- Cross bar of a rake that swings under a cardboard case and helps to carry it.
- Datum: the bar's middle; x along it.
- Six steel fingers, 12 mm round, are welded in at x ±38, ±114 and ±190, all parallel and square to the bar.
- On an adjacent side, two swing arms, 20 thick, are welded at x ±88, and a 12 thick lever at x 0. Their feet are 18 wide, across the bar.
- The gripper behind it is 460 wide; the bar must stay within that.
- Load: 490 N, a 25 kg case doubled for acceleration, shared by the fingers, 73 mm from the bar's axis.
- Indoor use; the finish must not mark cartons.
- 200 a year.

Strength hardly matters here. Each finger brings 82 N, and the two outside each arm bend the bar with about 9 N m, or 6 MPa. What sizes the bar is getting nine pieces welded to it straight.

Square tube, 25 × 25 × 2.5 mm in S235, suits that. Each finger passes through both walls in 12.2 mm holes, so it is held at two points 22.5 mm apart and stands square before it is welded. Beside each hole 6.4 mm of width remains. The 3 mm corner radii leave a flat 19 mm wide, just enough for the 18 mm feet of arms and lever.

Being closed, the tube also resists the twist from fingers that pull 73 mm off its axis.

It is sawn to 404 mm, 12 past the outer fingers' middles, and drilled. The end edges are broken by 0.4 mm, and the welded rake is zinc plated.

The model, in CadQuery:

```python
"""Rake bar."""

import cadquery as cq

EDGE_BREAK = 0.4  # on the cut edges of pieces that are too large to tumble

RAKE_BAR = (25, 404)
RAKE_BAR_WALL, RAKE_BAR_R = 2.5, 3  # it is a square tube
FINGER_D = 12
FINGER_PITCH = 76
FINGER_X = [FINGER_PITCH * (k - 2.5) for k in range(6)]


def rake_bar_blank():
    bore = RAKE_BAR[0] - 2 * RAKE_BAR_WALL
    inside = cq.Workplane().box(RAKE_BAR[1], bore, bore).edges("|X").fillet(RAKE_BAR_R - RAKE_BAR_WALL)
    return (
        cq.Workplane()
        .box(RAKE_BAR[1], RAKE_BAR[0], RAKE_BAR[0])
        .edges("|X")
        .fillet(RAKE_BAR_R)
        .cut(inside)
    )


result = (
    rake_bar_blank()
    .faces("<X or >X")
    .edges()
    .chamfer(EDGE_BREAK)
    # finger holes
    .faces(">Y")
    .workplane(origin=(0, 0, 0))
    .pushPoints([(x, 0) for x in FINGER_X])
    .hole(FINGER_D + 0.2)
)
```
